We need the turning piece that winds in three cords to reopen an insect trap. It works in a closed round housing: floor at z 3.0, ceiling at z 8.6, wall at radius 18.3. Angles are given at rest, and it swings 36° anticlockwise at 1 to 2°/s.

A plastic bush, 8.54 outside, is pressed in from below; its body runs from z 3.4 to 8.3. A hot spring pulls with up to 15 N on a 1.6 pin at radius 15.3, 34°, from a fixed pin at radius 15.3, 140°. A return spring pulls with up to 8.4 N on a pin at radius 15.8, 289°, from radius 16.6, 199°. Both coils are 4 across and lie at about z 5.1. The cords leave at radius 6.2, at 116°, 236° and 356°, near z 8.

Fixed bosses end the swing: 4.6 across at radius 16.3, 18.8°, and 2.4 across at radius 15.8, 336.6°. Quantity: five a year.

The cords run above the springs, so the rotor needs two levels. Powder printing in PA12 gives both in one piece without tooling; the bush's seat and the pin holes are then drilled to size.

A barrel 10.3 across and 4.9 long holds the bush in an 8.5 bore. Near its top a disc, 15 across and only 0.8 thick, has three 1.0 holes for the cords. Its underside is at z 7.3, which just clears the return spring's coil.

Two spokes reach down from the disc's top to z 5.4 and 5.5, so each pin is held close to its spring. They are set back from the spring's side, because the coil swings toward them. Both end in a 4.0 round. The hot spring's spoke meets its boss with this round at 0°; the return spring's meets its own with its flank, at about 35.5°. That misses the 36° by half a degree, and costs the cords less than 0.1 of travel. At 36° the flank would overlap the boss by 0.12, so it must be set back by 0.15; the round then meets the boss at 36°.

At full swing the hot spring's crosswise share is 12.3 N. At the disc's edge, 7.8 from the pin, this bends a section 2.96 wide and 2.7 high with about 24 MPa, which PA12 bears.

CAD program (FreeCAD, mm):

```python
"""Rotor. Drawn at its height and rest angle in the product."""

import math
import FreeCAD as App
import Part
from FreeCAD import Vector

STATIONS = (0, 120, 240)  # one for each cord; only their number is used here
JOURNAL_D = 6.8
EYE_D = 1
ROTOR_BUSH = (JOURNAL_D + 0.3, 8.5, 4.9, 10.3, None)
ROTOR_D = 10.3
ROTOR_TOP = 8.3
DISC_D, DISC_T, DISC_TOP, TIE_R, TIE_AT = 15, 0.8, 8.1, 6.2, 116  # the cords leave it at TIE_R
CRANK_R, CRANK_D, SPRING_Z, EYE_GAP = 15.3, 4, 5.1, 0.1  # the shape-memory spring hangs on two steel pins at this radius
BIAS_R = 15.8
BIAS_Z = 5.15
PULL_AT = 34
BIAS_AT = 289
SPOKE_ROOT, SPOKE_END = (3, -1.5), ((3.3, -0.9), (0, -0.9), (0, -1.9), (2.8, -3))  # edges at the axis; corners back from the pin and toward the spring
HOOK_D = 1.6
SMA_EYE_T = 0.4
HEADS_Z = SPRING_Z - SMA_EYE_T / 2 - EYE_GAP
PULL_FROM, BIAS_FROM = (2 * z - HEADS_Z for z in (SPRING_Z, BIAS_Z))  # each spring lies midway between its pins' heads and their bosses


def polar(r, angle):
    return Vector(r * math.cos(math.radians(angle)), r * math.sin(math.radians(angle)), 0)


CRANKS = [polar(CRANK_R, PULL_AT), polar(BIAS_R, BIAS_AT)]

rotor = Part.makeCylinder(ROTOR_D / 2, ROTOR_BUSH[2], Vector(0, 0, ROTOR_TOP - ROTOR_BUSH[2]))
disc = Part.makeCylinder(DISC_D / 2, DISC_T, Vector(0, 0, DISC_TOP - DISC_T))
for i in range(len(STATIONS)):
    eye = polar(TIE_R, TIE_AT + i * 360 / len(STATIONS))
    disc = disc.cut(Part.makeCylinder(EYE_D / 2, ROTOR_TOP + 1, eye))
rotor = rotor.fuse(disc)

# Each spoke is set back from its spring
for r, angle, bottom, side in ((CRANK_R, PULL_AT, PULL_FROM, 1), (BIAS_R, BIAS_AT, BIAS_FROM, -1)):
    corners = [(0, SPOKE_ROOT[0]), *[(r - back, y) for back, y in SPOKE_END], (0, SPOKE_ROOT[1])]
    points = [Vector(x, side * y, bottom) for x, y in corners[::-side]]
    spoke = Part.Face(Part.makePolygon(points + points[:1])).extrude(Vector(0, 0, DISC_TOP - bottom))
    spoke = spoke.fuse(Part.makeCylinder(CRANK_D / 2, DISC_TOP - bottom, Vector(r, 0, bottom)))
    spoke.rotate(Vector(0, 0, 0), Vector(0, 0, 1), angle)
    rotor = rotor.fuse(spoke)
rotor = rotor.removeSplitter()

for crank in CRANKS:
    rotor = rotor.cut(Part.makeCylinder(HOOK_D / 2, ROTOR_TOP + 1, crank))
rotor = rotor.cut(Part.makeCylinder(ROTOR_BUSH[1] / 2, ROTOR_TOP + 1))

result = rotor.removeSplitter()
Part.show(result)
```
